This is the rear half of a toy robot's head, and it houses the speaker. Datum: centre of the collar's floor; x sideways, y up, z back from the plane where the front half meets it.

- Front half: 42 mm wide at y = 30, top at y = 50, with a 15.6 mm ear barrel on each side at y = 23.2, out to x = 26. Two 4.4 mm spigots, 0.8 mm long with 1.8 mm pilot holes, stand at x = ±11, y = 40.5.
- Collar: a floor 1.8 mm thick below y = 0, with an 11.2 mm square hole. The head must not turn or rattle.
- Speaker: 27 mm across with a 2 mm rim, centred at y = 26, facing back.
- Ear caps: 9.6 mm across, with an 11 mm brim 1.1 mm thick, trapped from inside.
- Five 0.7 mm wires pass through the neck.
- The robot, 3.5 N, may be lifted by its head.
- 200,000 a year, for children's use indoors.

The half shell is moulded in ABS with 1.8 mm walls, and everything inside draws straight out toward the front half.

The neck is half of an 11 mm square, so it can't turn in its hole. A 15 mm flange under the collar's floor and a 17 mm ring above it stand 1.77 mm apart. They nip the 1.8 mm floor by 0.03 mm to stop rattle, and the flange carries the robot when it is lifted. Moulding tolerance of about ±0.05 mm on both gap and floor could still leave 0.07 mm of play, so the mould's steel between ring and flange must start 0.1 mm thicker and be ground down until the first mouldings nip. The neck is hollow for the wires.

The speaker drops into a 27.2 mm seat and rests on a shoulder 10.5 mm back, where it is glued, as nothing else keeps it in. Thirteen 1.6 mm holes behind it give 26 mm2 of opening and are too small for a finger.

Two screws enter from behind, in 4.8 mm wells. Their sockets take the front's spigots and line up the seam. A 1 mm rib inside each ear traps the cap's brim against the ear's face. The brow band and stripe are raised 0.6 mm.

CAD program (build123d, mm):

```python
"""Head back. y is the height above the ground: the collar's floor, the brief's datum, is at y = 213."""

import math
from bisect import bisect
from functools import cache
from itertools import accumulate
from build123d import *

FRONT, BACK = 0, 1
WALL = 1.8
RIB = 1.0
DRAFT = 1.2
RIB_DRAFT = 1.0
SKIN_DRAFT = 2.0
SHUT_DRAFT = 3.0
RELIEF = 0.6  # height of raised panels
TRIM = 1.2
PLAY = 0.2  # on the diameter of running fits
ABOVE, BELOW = 40, -1  # heights that clear every half shell
CLEAR_D = 2.5
POST_D = 4.5
WELL_D = 4.8
WELL_BOSS_D = 7.2
SPIGOT, WELL_FLOOR = 0.8, 1.5
SEAT = SPIGOT + WELL_FLOOR
HEAD = [(y, -w, w, *rest) for y, w, *rest in [
    (213.6, 3.5, 5, 3, 2), (215, 7.5, 10, 6.5, 2), (218.3, 12, 14.3, 11, 2), (223, 16, 17.3, 15, 2.1), (229, 19, 19.3, 18.5, 2.1), (236, 20.7, 20.4, 20.8, 2.1),
    (243, 21.1, 20.7, 21.5, 2.1), (249, 20.3, 19.8, 20.6, 2.1), (254, 18.2, 17.4, 18.3, 2.1), (258.5, 14.3, 13.4, 14.3, 2), (261.8, 8.8, 8.4, 8.8, 2), (263.1, 3, 3, 3, 2)]]
HELMET_HALF = [(26, 229), (26, 249.7), (10.3, 249.7), (13.5, 268)]
JAW_HALF = {FRONT: [(5.5, 216, 1.5), (8.2, 229)], BACK: []}
SMILE_HALF = [(3.2, 222.4, 5), (6.3, 225.4)]
CREST_HALF = [(0, 255.3, 1), (6.8, 258.4, 1), (10.5, 267)]
EAR_Y, EAR_D, EAR_X, EAR_STEP = 236.2, 15.6, 26, (22.8, 0.3)
EAR_CAP_D = 9.6
NECK, NECK_FLANGE, NECK_FLANGE_THICK = 11, 15, 1.5  # square, so that the head can't turn
NECK_RING_D, NECK_NIP = 17, 0.03  # the ring stands on the collar's floor, which it and the flange nip between them
HEAD_SCREWS = [(-11, 253.5), (11, 253.5)]
SPEAKER_D, SPEAKER_Y, SPEAKER_Z, SPEAKER_RIM = 27, 239, 10.5, 2
GRILLE_D, GRILLE_PITCH = 1.6, 3.6
COLLAR_Y = 213


def tan(degrees):
    return math.tan(math.radians(degrees))


def even(rows, count):
    """Rows at even steps, on smooth curves through the given ones."""
    steps = [math.hypot(b[0] - a[0], max(abs(v - u) for u, v in zip(a[1:4], b[1:4]))) for a, b in zip(rows, rows[1:])]
    rates = [[(v - u) / h for u, v in zip(a, b)] for a, b, h in zip(rows, rows[1:], steps)]
    inner = [[(p * k + q * h) / (h + k) for p, q in zip(a, b)] for a, b, h, k in zip(rates, rates[1:], steps, steps[1:])]
    slopes = [[2 * r - s for r, s in zip(rates[0], inner[0])], *inner, [2 * r - s for r, s in zip(rates[-1], inner[-1])]]
    out = []
    for i in range(count):
        s, k = i * sum(steps) / (count - 1), 0
        while k < len(steps) - 1 and s > steps[k]:
            s, k = s - steps[k], k + 1
        t, h = s / steps[k], steps[k]
        out.append([(1 + 2 * t) * (1 - t) ** 2 * a + t * (1 - t) ** 2 * h * p + t * t * (3 - 2 * t) * b + t * t * (t - 1) * h * q
                    for a, b, p, q in zip(rows[k], rows[k + 1], slopes[k], slopes[k + 1])])
    return out


def arch(y, x0, x1, depth, fullness, slope, egg, spans=16, fine=600):
    """Evenly spaced points over one half section, and its two directions at the parting. egg, 0 here, deepens the -x side and squares the +x side."""
    middle, half = (x0 + x1) / 2, (x1 - x0) / 2
    lean, curve = min(slope * depth, half / 2), []
    for k in range(fine + 1):
        c, s = math.cos(k * math.pi / fine), math.sin(k * math.pi / fine)
        n = fullness + 12 * egg * (c > 0)
        r = (abs(c) ** n + abs(s) ** n) ** (-1 / n)
        curve.append(Vector(middle + (half - lean * r * s) * r * c, y, depth * r * s * (1 - egg * r * c)))
    run = [0, *accumulate((b - a).length for a, b in zip(curve, curve[1:]))]
    spots = [(bisect(run, s := run[-1] * k / spans) - 1, s) for k in range(1, spans)]
    points = [curve[0], *(curve[i] + (curve[i + 1] - curve[i]) * ((s - run[i]) / (run[i + 1] - run[i])) for i, s in spots), curve[-1]]
    return points, [Vector(-lean, 0, way * depth).normalized() for way in (1, -1)]


def body(rows, side, inset=0.0, egg=0.0):
    """One half of a sculpted body, lofted through its rows and a little past the parting. inset moves its skin in, or out if negative."""
    count = min(2 * len(rows), 18)
    rows = even([(*r[:3], r[3 + side], r[5]) for r in rows], count)
    near = [(max(k - 1, 0), min(k + 1, count - 1)) for k in range(count)]
    steep = [min(math.hypot(1, max(abs(rows[b][i] - rows[a][i]) for i in (1, 2)) / (rows[b][0] - rows[a][0])), 4) for a, b in near]
    arches = [arch(*row, tan(SKIN_DRAFT) * s, egg) for row, s in zip(rows, steep)]
    wires = []
    for k, (a, b) in enumerate(near):
        points, ways = arches[k]
        tangents = [ways[0], *(q - p for p, q in zip(points, points[2:])), ways[1]]
        points = [p - (v - u).cross(t).normalized() * inset for p, u, v, t in zip(points, arches[a][0], arches[b][0], tangents)]
        if k in (0, count - 1):
            level = sum(p.Y for p in points) / len(points)
            points = [Vector(p.X, level, p.Z) for p in points]
        ways = [ways[0] * (points[1] - points[0]).length, ways[1] * (points[-1] - points[-2]).length]
        points = [points[0] - ways[0], *points, points[-1] + ways[1]]
        top = Edge.make_spline(points, ways, parameters=list(range(len(points))), scale=False)
        wires.append(Wire([top, Edge.make_line(points[-1], points[0])]))
    return Solid.make_loft(wires)


def whole(half):
    """A symmetric outline from its right side."""
    return [*half, *((-x, *rest) for x, *rest in half[::-1] if x)]


def box(x0, x1, y0, y1, radius=0):
    return [(x0, y0, radius), (x1, y0, radius), (x1, y1, radius), (x0, y1, radius)]


def outline(corners, inset=0.0, z=0.0):
    """The closed line through the corners, moved in by inset."""
    points, turns = [Vector(c[0], c[1], z) for c in corners], []
    for k, corner in enumerate(corners):
        a, b = (points[k] - points[k - 1]).normalized(), (points[(k + 1) % len(points)] - points[k]).normalized()
        angle, inward = math.atan2(a.cross(b).Z, a.dot(b)), Vector(0, 0, 1).cross(a + b).normalized()
        tip = points[k] + inward * (inset / math.cos(angle / 2))
        if len(corner) > 2 and corner[2]:
            radius = max(corner[2] - math.copysign(1, angle) * inset, 0.1)
            leg, rise = radius * abs(math.tan(angle / 2)), math.copysign(radius / math.cos(angle / 2) - radius, angle)
            turns.append([tip - a * leg, tip + inward * rise, tip + b * leg])
        else:
            turns.append([tip])
    edges = []
    for turn, following in zip(turns, [*turns[1:], turns[0]]):
        edges += [Edge.make_three_point_arc(*turn)] if len(turn) > 1 else []
        edges.append(Edge.make_line(turn[-1], following[0]))
    return Wire(edges)


def prism(corners, z0=BELOW, z1=ABOVE, inset=0.0, draft=DRAFT, true_at=None):
    """An outline raised from z0 to z1. It narrows upward by draft, and has its size at true_at (the parting, or z0 above it)."""
    true_at = max(z0, 0) if true_at is None else true_at
    return Solid.make_loft([outline(corners, inset + (z - true_at) * tan(draft), z) for z in (z0, z1)], ruled=True)


def cone(at, d, z0, z1=ABOVE, draft=-RIB_DRAFT):
    """A round boss or hole of diameter d at z0. It narrows upward by draft."""
    plane = Plane((*at, z0))
    return Solid.make_cone(d / 2, d / 2 - (z1 - z0) * tan(draft), z1 - z0, plane) if draft else Solid.make_cylinder(d / 2, z1 - z0, plane)


def bore(at, d, z0, z1=ABOVE):
    return cone(at, d, z0, z1, 0)


def rod(start, end, d):
    way = Vector(end) - Vector(start)
    return Solid.make_cylinder(d / 2, way.length, Plane(start, x_dir=(0, 0, -1) if abs(way.Z) < 1e-9 else None, z_dir=way))


def turned(profile):
    """A round piece about Z, from its corners (radius, z)."""
    with BuildPart() as part:
        with BuildSketch(Plane.XZ):
            add(Face(outline(profile)))
        revolve(axis=Axis.Z)
    return part.part


def half_of(*bodies):
    """The union of the bodies above the parting."""
    with BuildPart() as half:
        add(bodies[0])
        for other in bodies[1:]:
            add(other)
        add(Solid.make_box(400, 600, 100, Plane((-200, -200, 0))), mode=Mode.INTERSECT)
    return half.part


def room(*bodies):
    """The union of the bodies, which is what a shell is hollowed by."""
    with BuildPart() as union:
        for one in bodies:
            add(one)
    return union.part


def well_bosses(places, z0=BELOW):
    return [cone(at, WELL_BOSS_D, z0) for at in places]


def wells(places, seat=SEAT):
    """Counterbores that the screws' heads lie in."""
    return [cone(at, WELL_D, seat) for at in places]


def sockets(places):
    """Seats for the spigots, with a lead-in, and the screws' way through them."""
    seat = POST_D / 2 + 0.03
    socket = turned([(0, BELOW), (seat + 0.3, BELOW), (seat + 0.3, 0), (seat, 0.3), (seat, SPIGOT), (CLEAR_D / 2, SPIGOT), (CLEAR_D / 2, SEAT + 0.5), (0, SEAT + 0.5)])
    return [Pos(*at) * socket for at in places]


def ear(way, inset):
    """The barrel on one side of the helmet, with a step, a rounded edge and a crowned face."""
    radius, face, (step_x, step) = EAR_D / 2 - inset, EAR_X - inset, EAR_STEP
    side = [(radius, 12)] if inset else [(radius + step, 12), (radius + step, step_x), (radius, step_x + step)]
    return Pos(0, EAR_Y) * Rot(0, 90 * way, 0) * Rot(0, 0, 90 - 90 * way) * turned([(0, 12), *side, (radius, face - 0.3, 2.2 - inset), (0, face + 0.2)])


@cache
def head_form(side, inset=0.0):
    return room(body(HEAD, side, inset), ear(1, inset), ear(-1, inset))


def head_notches():
    """Ways for the ear caps, and for the leads through the neck."""
    caps = [rod((way * (EAR_X - WALL - 1), EAR_Y, 0), (way * (EAR_X + 3), EAR_Y, 0), EAR_CAP_D + PLAY) for way in (1, -1)]
    return [*caps, prism(box(-NECK / 2 + WALL, NECK / 2 - WALL, COLLAR_Y - 4, COLLAR_Y + 6), BELOW, NECK / 2 - WALL, draft=SHUT_DRAFT)]


def grille():
    return [bore((i * GRILLE_PITCH, SPEAKER_Y + j * GRILLE_PITCH), GRILLE_D, SPEAKER_Z + 4) for i in range(-2, 3) for j in range(-2, 3) if abs(i) + abs(j) < 4 and abs(i * j) < 2]


def head_half(side, inside):
    seat_y = COLLAR_Y - NECK_NIP
    flange_y = seat_y - WALL + NECK_NIP
    ring = rod((0, COLLAR_Y - 1, 0), (0, COLLAR_Y + 6, 0), NECK_RING_D) & prism(box(-12, 12, seat_y, COLLAR_Y + 5), z1=12)
    with BuildPart() as panels:  # brow band, centre stripe and jaw
        add(prism(whole(JAW_HALF[side] + HELMET_HALF), z1=26))
        if side == FRONT:
            add([prism(whole(CREST_HALF), inset=-0.15, draft=-DRAFT), prism(whole(SMILE_HALF), 10, draft=0)], mode=Mode.SUBTRACT)
        add(body(HEAD, side, -RELIEF), mode=Mode.INTERSECT)
    stop = EAR_X - WALL - TRIM - PLAY
    ear_ribs = [prism(box(x - RIB / 2, x + RIB / 2, EAR_Y - 8, EAR_Y + 8), z1=8, draft=-RIB_DRAFT) for x in (stop - RIB / 2, RIB / 2 - stop)]
    with BuildPart() as shell:
        add(half_of(head_form(side), panels.part, ring))
        add(prism(box(-NECK / 2, NECK / 2, flange_y - 0.5, COLLAR_Y + 4), 0, NECK / 2, draft=SHUT_DRAFT))
        add(prism(box(-NECK_FLANGE / 2, NECK_FLANGE / 2, flange_y - NECK_FLANGE_THICK, flange_y), 0, NECK_FLANGE / 2))
        add(head_form(side, WALL).cut(*ear_ribs, *inside), mode=Mode.SUBTRACT)
        add(head_notches(), mode=Mode.SUBTRACT)
    return shell.part


centre = (0, SPEAKER_Y)
seat = cone(centre, SPEAKER_D + 2.4, SPEAKER_Z - SPEAKER_RIM).cut(bore(centre, SPEAKER_D + 0.2, 0, SPEAKER_Z), cone(centre, SPEAKER_D - 1.6, 0, draft=RIB_DRAFT))
with BuildPart() as part:
    add(head_half(BACK, [*well_bosses(HEAD_SCREWS), seat]))
    add(wells(HEAD_SCREWS) + grille(), mode=Mode.SUBTRACT)
    add(sockets(HEAD_SCREWS), mode=Mode.SUBTRACT)

result = part.part
```
